This small part fixes the angle of a drone's arm. The arm's root block turns on a pivot just above a 1.5 mm plate. An M5 screw, 45 mm from the pivot, comes up through the plate into the block. Your part goes round that screw, stops the block turning and lets the screw clamp block and plate together.

Datum is the plate's underside. The plate's hole is 8.3 mm. The block begins 1.55 mm up, with a round seat of 8.1 mm, 3 mm deep, and the thread starts above it. Nothing limits you below the plate. On some arms the screw is a hand knob, backed out 4.8 mm to free the arm, and your part must then be clear of the plate. The screw itself stays in the block, and runs along a 5.5 mm slot that leads out of the plate's hole.

The motor's peak torque of 3 N m puts 67 N across it. Wet, with fertiliser. 900 a year.

Turning the sleeve from 303 stainless bar suits a round part that is drawn in and out in wet fertiliser: it needs no coating that could wear off.

The body is 8 mm in diameter and 4 mm long. It passes the plate and enters the block's seat by 2.45 mm, which leaves 0.55 mm to the seat's floor. So the flange always clamps before the sleeve bottoms. Backed out 4.8 mm with the screw, it stands 0.8 mm clear below the plate. The bore alone doesn't draw it out: on the hand knobs the sleeve must be glued to the stud, with its flange against the knob, or it can stick in the hole and keep the arm locked.

The flange is 13 mm across and 2 mm thick; it bridges the 8.3 mm hole and spreads the screw's pull on thin sheet. The 5.2 mm bore passes the M5 screw. Shear is no concern: 67 N on 29 mm² is 2.3 MPa. A 0.5 mm chamfer leads the end into the hole when the arm is locked by feel.

The part in build123d (millimetres):

```python
"""Root sleeve."""

from build123d import *

LEAD_IN = 0.5
SLEEVE_D, SLEEVE_L, SLEEVE_BORE, SLEEVE_FLANGE, SLEEVE_FLANGE_T = 8, 4, 5.2, 13, 2


def figure(points, r=0):
    """A closed outline through the points, with its corners rounded."""
    if sum(a[0] * b[1] - a[1] * b[0] for a, b in zip(points, points[1:] + points[:1])) < 0:
        points = points[::-1]
    face = Face(Wire.make_polygon(points))
    return face.fillet_2d(r, face.vertices()) if r else face


def turned(points, mode=Mode.ADD):
    revolve(Plane.XZ * figure(points), Axis.Z, mode=mode)


SLEEVE_PROFILE = [(SLEEVE_D / 2 - LEAD_IN, SLEEVE_L), (SLEEVE_D / 2, SLEEVE_L - LEAD_IN), (SLEEVE_D / 2, 0), (SLEEVE_FLANGE / 2, 0), (SLEEVE_FLANGE / 2, -SLEEVE_FLANGE_T)]

with BuildPart() as sleeve:
    turned([(SLEEVE_BORE / 2, SLEEVE_L), *SLEEVE_PROFILE, (SLEEVE_BORE / 2, -SLEEVE_FLANGE_T)])

result = sleeve.part
```
